- Purpose: catches a wearer of a walking exoskeleton whose legs give way, and carries 800 N down.
- It hangs between two upright hip plates whose inner faces are 352 mm apart. Heights are from the hip axis.
- At each plate a metal strip 38 mm wide and 24 mm high clamps it, with two M5 screws at height 57 mm. They are 20 mm apart, front to back, centred 5 mm behind the axis. The belt's webbing shares the clamp.
- The standing wearer's seat is about 60 mm below the axis. The sling should lie just under it. It hangs free until it is worn, and is then drawn back under the buttocks.
- A pad 5 mm thick is sewn to its underside. Between the upper ends of this pad and the plates lies the back pad, also 5 mm thick.
- Two a year; sweat and washing.

One unbroken strap from plate to plate leaves no seam in the load path. It is 38 mm wide, like the clamps, and 1.5 mm thick, with its edges sealed by the cut.

Each end holds up about 400 N. Loaded in its middle, the soft strap slants inward from the clamps: half its free length, 240 mm, spans 175 mm and so drops 165 mm. Its pull is then up to 400 × 240 / 165 = 580 N. The weakest section is at the screws, where two 5.5 mm holes leave 27 × 1.5 mm: 14 MPa. The holes are 20 mm apart, with more than 6 mm of webbing outside each.

The ends lie flat on the plates up to 76 mm above the axis, 19 mm past the screws, so the strip clamps the webbing over its full height. Below the clamps the strap steps inward by 10 mm to make room for both pads. It then hangs in a shallow U, whose lowest part is 65 mm below the axis. That takes a length of about 545 mm.

The model, in CadQuery:

```python
"""Seat webbing. Carries a wearer who sinks into the sling, from hip plate to hip plate."""

import math
import cadquery as cq

CLEAR = {2.5: 2.9, 3: 3.4, 4: 4.5, 5: 5.5, 6: 6.6}
PLATE_X = 176
SLING_Y, SLING_SCREW_Z, SLING_SCREW_PITCH = 5, 57, 20
SLING_SCREWS = [(SLING_Y + way * SLING_SCREW_PITCH / 2, SLING_SCREW_Z) for way in (-1, 1)]
WEB_T = 1.5
WIDE_WEB = 38
PAD_T = 5
SLING_X = PLATE_X - PAD_T - PAD_T / 2
SLING_TOP = 22
BELT_SIDE_Z = (SLING_SCREW_Z - WIDE_WEB / 2, SLING_SCREW_Z + WIDE_WEB / 2)

SLING_BOTTOM = [(SLING_X, -18, 40), (95, -68, 70), (-95, -68, 70), (-SLING_X, -18, 40)]
SLING_RISE = [(PLATE_X + PAD_T / 2, BELT_SIDE_Z[1], 0), (PLATE_X + PAD_T / 2, SLING_TOP + 11, 8), (SLING_X, SLING_TOP + 1, 2)]
SEAT_WEBBING = [*SLING_RISE, *SLING_BOTTOM, *[(-x, z, r) for x, z, r in reversed(SLING_RISE)]]


def left(way):
    """The direction to the left of a heading."""
    return cq.Vector(-way.y, way.x)


def rail(path, lay):
    """A path with rounded corners, moved to its left by lay: its start, its bends (start, middle, end) and its end."""
    points = [cq.Vector(x, y) for x, y, _ in path]
    ways = [(b - a).normalized() for a, b in zip(points, points[1:])]
    bends = []
    for point, (_, _, r), way, onward in zip(points[1:-1], path[1:-1], ways, ways[1:]):
        turn = math.atan2(way.cross(onward).z, way.dot(onward))
        back = r * math.tan(abs(turn) / 2)
        inward = (onward - way).normalized()
        centre = point + inward * (r / math.cos(turn / 2))
        bends.append((
            point - way * back + left(way) * lay,
            centre - inward * (r - lay * math.copysign(1, turn)),
            point + onward * back + left(onward) * lay,
        ))
    return points[0] + left(ways[0]) * lay, bends, points[-1] + left(ways[-1]) * lay


def draw(sketch, bends, end):
    """Draws the straights and bends of a rail, from where the sketch stands to the rail's end."""
    for start, middle, stop in bends:
        sketch = sketch.lineTo(start.x, start.y).threePointArc((middle.x, middle.y), (stop.x, stop.y))
    return sketch.lineTo(end.x, end.y)


# the webbing lies inside the path, half a pad away from it
start, bends, end = rail(SEAT_WEBBING, -PAD_T / 2)
back_start, back_bends, back_end = rail(SEAT_WEBBING[::-1], PAD_T / 2 + WEB_T)

profile = cq.Workplane("XZ").workplane(offset=-SLING_Y - WIDE_WEB / 2).moveTo(start.x, start.y)
profile = draw(profile, bends, end).lineTo(back_start.x, back_start.y)
webbing = draw(profile, back_bends, back_end).close().extrude(WIDE_WEB)

# the screws of the sling clamps
result = (
    webbing.copyWorkplane(cq.Workplane("YZ"))
    .pushPoints(SLING_SCREWS)
    .circle(CLEAR[5] / 2)
    .cutThruAll()
)
```
